Under each arm of a toy quadcopter, a small lamp shines down through a window that this part closes. The window is a slot with round ends, 18.2 x 7.2 mm at its upper end and narrowing downward by 1° a side, in a belly that curves from about 6.2 to 5.3 mm below the body's seam along its length; inside, the shell has a flat seat of 20 x 9 mm around the window, 1.8 mm below the seam, and the lamp's circuit board is screwed down with its underside 0.8 mm below the seam. The part should lie flush with the belly, let the light through, stay in without fixings of its own and survive bumps.

Light and bumps together point to clear polycarbonate, which is far harder to crack than acrylic. I mould it as a hollow cup, open toward the lamp. Filled solid, it would be over 5 mm thick, slow to cool and likely to sink.

The wall is 1 mm, and the outer face follows the belly's curve so that nothing stands out. The sides taper by 1° with the window and keep 0.1 mm of play, so the cup drops in from above. They don't hold it: at 1° it would sink 5.7 mm before it jammed, more than the window's depth.

A flange of 19.8 x 8.8 mm and 1 mm thick lies on the shell's seat and keeps the cup from falling through. It fills the height up to the circuit board, which therefore keeps it down when its screw is driven. The screw pulls the board against a boss of the shell at the same height, so the flange isn't squeezed, and moulding tolerances may leave it slightly loose. The mould parts at the flange and needs no slide.

The part in CadQuery (millimetres):

```python
"""Lens."""

import functools
import math
from itertools import accumulate
import cadquery as cq

REACH = 116  # centre to rotor axis
WALL = 0.9
DRAFT = 1
LEAN = 2  # of the skin at the seam
RIM = [(26, 26, 0), (31, 21.7, 3), (38, 17.6, 17), (50, 13.8, 41), (65, 11.5, 62), (80, 9.7, 79), (92, 8.6, 92), (98, 8.6, 98.5),
       (104, 10.2, 105), (110, 12.3, 111), (116, 13.2, 114), (122.7, 11.4, 115.2), (127.6, 6.6, 115.8), (129.4, 0, REACH)]
BELLY = [(0, 11.9), (28, 11.8), (46, 11.6), (55, 11), (66, 7), (80, 5.6), (94, 5.3), (104, 7.6), (113, 8.6), (130, 8.6)]  # radius, depth
FULLNESS = [(0, 2.5, 3), (50, 2.5, 2.5), (90, 2.3, 2.5), (110, 3.5, 3.3), (REACH, 3.5, 3.3)]  # r, above, below; 2 is an ellipse
BOARD = 0.8
LENS_R, LENS_LENGTH, LENS_WIDTH, LENS_WALL = 81, 18, 7, 1
LIGHT_Z = -BOARD
LENS_Z = LIGHT_Z - LENS_WALL


def through(rows, x):
    """The values at x on smooth curves through rows (x, value, ...), which never overshoot them."""
    k = max(0, min(len(rows) - 2, sum(row[0] <= x for row in rows) - 1))
    step = rows[k + 1][0] - rows[k][0]
    s, values = (x - rows[k][0]) / step, []
    for i in range(1, len(rows[0])):
        rates = [(b[i] - a[i]) / (b[0] - a[0]) for a, b in zip(rows, rows[1:])]
        slopes = [rates[0], *(2 * p * q / (p + q) if p * q > 0 else 0 for p, q in zip(rates, rates[1:])), rates[-1]]
        values.append((1 + 2 * s) * (1 - s) ** 2 * rows[k][i] + s * (1 - s) ** 2 * step * slopes[k] + s * s * (3 - 2 * s) * rows[k + 1][i] + s * s * (s - 1) * step * slopes[k + 1])
    return values


def steps(start, end, count):
    return [start + (end - start) * k / count for k in range(count + 1)]


def polar(radius, angle):
    return radius * math.cos(math.radians(angle)), radius * math.sin(math.radians(angle))


@functools.cache
def rim_line():
    points = [cq.Vector(r, t, 0) for r, t, _ in RIM]
    run = [0, *accumulate((b - a).Length for a, b in zip(points, points[1:]))]
    return cq.Edge.makeSpline(points, tangents=[cq.Vector(1, -1, 0).normalized(), cq.Vector(0, -1, 0)], parameters=run, scale=False)


def skin_point(rim, turn):
    """A point on the rib that runs from a rim point (turn 0) down to the ridge (turn 90)."""
    ridge = cq.Vector(through([(r, start) for r, _, start in RIM], rim.x)[0], 0, 0)
    power = through(FULLNESS, ridge.x)[1]
    out, up = (abs(v) for v in polar(1, turn))
    out, up = (v / (out**power + up**power) ** (1 / power) for v in (out, up))
    spot = ridge + (rim - ridge) * out
    height = through([(-BELLY[1][0], BELLY[1][1]), *BELLY], spot.Length)[0] * up
    return spot - (rim - ridge).normalized() * (out * height * math.tan(math.radians(LEAN))) - cq.Vector(0, 0, height)


def skin(inset=0):
    """The underside of the arm along x, around the lens. inset: how far inside the skin."""
    ribs = []
    for u in steps(0.4, 0.65, 24):
        rim, before, after = (rim_line().positionAt(u + du) for du in (0, -0.004, 0.004))
        points = []
        for turn in steps(0, 90, 12):
            near = min(turn, 88)
            across = skin_point(rim, near + 0.5) - skin_point(rim, max(near - 0.5, 0))
            point = skin_point(rim, turn) - (skin_point(after, near) - skin_point(before, near)).cross(across).normalized() * inset
            points.append(cq.Vector(point.x, point.y if turn < 90 else 0, point.z if turn else 0))
        rib = cq.Edge.makeSpline(points, parameters=list(range(len(points))))
        ribs.append([*rib.positions(steps(0.5, 1, 24)[:-1]), points[-1]])  # the half next to the ridge
    half = cq.Face.makeSplineApprox(ribs, tol=1e-3, minDeg=3, maxDeg=8)
    return cq.Shell.makeShell([half, half.mirror("XZ")])


def lens_body(grow):
    """The lens's side wall, narrowing downward from its flange."""
    return (
        cq.Workplane("XY", origin=(0, 0, LIGHT_Z + 0.5))
        .slot2D(LENS_LENGTH + 2 * grow, LENS_WIDTH + 2 * grow)
        .extrude(-10, taper=DRAFT)
    )


outside, inside = (skin(inset).moved(cq.Location((-LENS_R, 0, 0))) for inset in (0, LENS_WALL))
body = lens_body(0).split(outside).solids(">Z")
room = lens_body(-LENS_WALL).split(inside).solids(">Z")
above = cq.Workplane("XY", origin=(0, 0, LENS_Z)).box(2 * LENS_LENGTH, 2 * LENS_LENGTH, 10, centered=(True, True, False))
flange = (
    cq.Workplane("XY", origin=(0, 0, LENS_Z))
    .slot2D(LENS_LENGTH + 2 * WALL, LENS_WIDTH + 2 * WALL)
    .extrude(LENS_WALL)
)

result = body.cut(above).union(flange).cut(room)
```
